- Leads a robot's cables through the middle of a hollow reducer and keeps the grease away from them. It must fit two joints; 400 a year.
- Datum: the face of the link on which the reducer's output bears; z runs into the reducer.
- Link: a seat 130 mm across and 6 mm deep, which the reducer covers.
- Reducer: bore 101 mm. An O-ring of 124 x 2 mm must seal between tube and reducer.
- A shaft seal for 100 mm turns round the tube, at z = 209 to 221 in one joint and 254 to 266 in the other, at up to 19 rpm.
- Cables: a bundle 82 mm across that twists. In one joint, edge bushes 3 mm thick line the tube's mouths.

The tube stands still in its link while the seal turns round it, so its outside is a running face, 100 mm across up to the taper at its end. That suits both seal positions. It ends at z = 271, 5 mm beyond the farther seal.

The 90 mm bore takes the bundle and its edge bushes. C45 tube can be bought with that bore, so only the outside is turned, which leaves a 5 mm wall.

A collar of 130.08 mm presses into the link's seat, and the reducer traps it there without screws. Its top lies 0.1 mm under the link's face, so the reducer bears on the link and never on the tube. A step in the collar, 124 mm across and down to 1.6 mm below the face, holds the O-ring against the reducer. A 1 mm chamfer at the tube's end wouldn't lead it safely into the seal's lip: it would narrow the tube only to 98 mm, about the lip's free size, so the lip could catch and fold, and let grease through to the cables. The last 4.8 mm therefore taper to 94.5 mm, at 30 degrees to the axis, with the edge to the running face rounded to 0.5 mm. The taper starts just beyond the farther seal and leaves a rim of 1.25 mm round the bore's chamfer.

The model, in CadQuery:

```python
"""Cable tube."""

import cadquery as cq

LEAD = 1
TIGHT = 0.04
GLAND_DEPTH = 1.6
TUBE = dict(d=100, bore=90, flange=130, collar=6, length=277, o_ring=124, float=0.1)
SEAL_LEAD = dict(d=94.5, length=4.8, edge=0.5)  # the taper at the tube's end, and the radius where it meets the running face

end = TUBE["length"] - TUBE["collar"]


def cable_tube_profile():
    """The step in the collar takes an O-ring, which seals against the reducer; the taper at the end opens the shaft seal's lip."""
    flange, o_ring = TUBE["flange"] / 2 + TIGHT, TUBE["o_ring"] / 2
    running, bore = TUBE["d"] / 2, TUBE["bore"] / 2
    bottom = -TUBE["collar"]
    return [
        (bore + LEAD, bottom),
        (flange - LEAD, bottom),
        (flange, bottom + LEAD),
        (flange, -GLAND_DEPTH - LEAD),
        (flange - LEAD, -GLAND_DEPTH),
        (o_ring, -GLAND_DEPTH),
        (o_ring, -TUBE["float"]),
        (running, -TUBE["float"]),
        (running, end - SEAL_LEAD["length"]),
        (SEAL_LEAD["d"] / 2, end),
        (bore + LEAD, end),
        (bore, end - LEAD),
        (bore, bottom + LEAD),
    ]


profile = cable_tube_profile()

result = (
    cq.Workplane("XZ")
    .polyline(profile)
    .close()
    .revolve(360, (0, 0, 0), (0, 1, 0))
    .edges(cq.selectors.NearestToPointSelector((0, 0, end - SEAL_LEAD["length"])))
    .fillet(SEAL_LEAD["edge"])
)
```
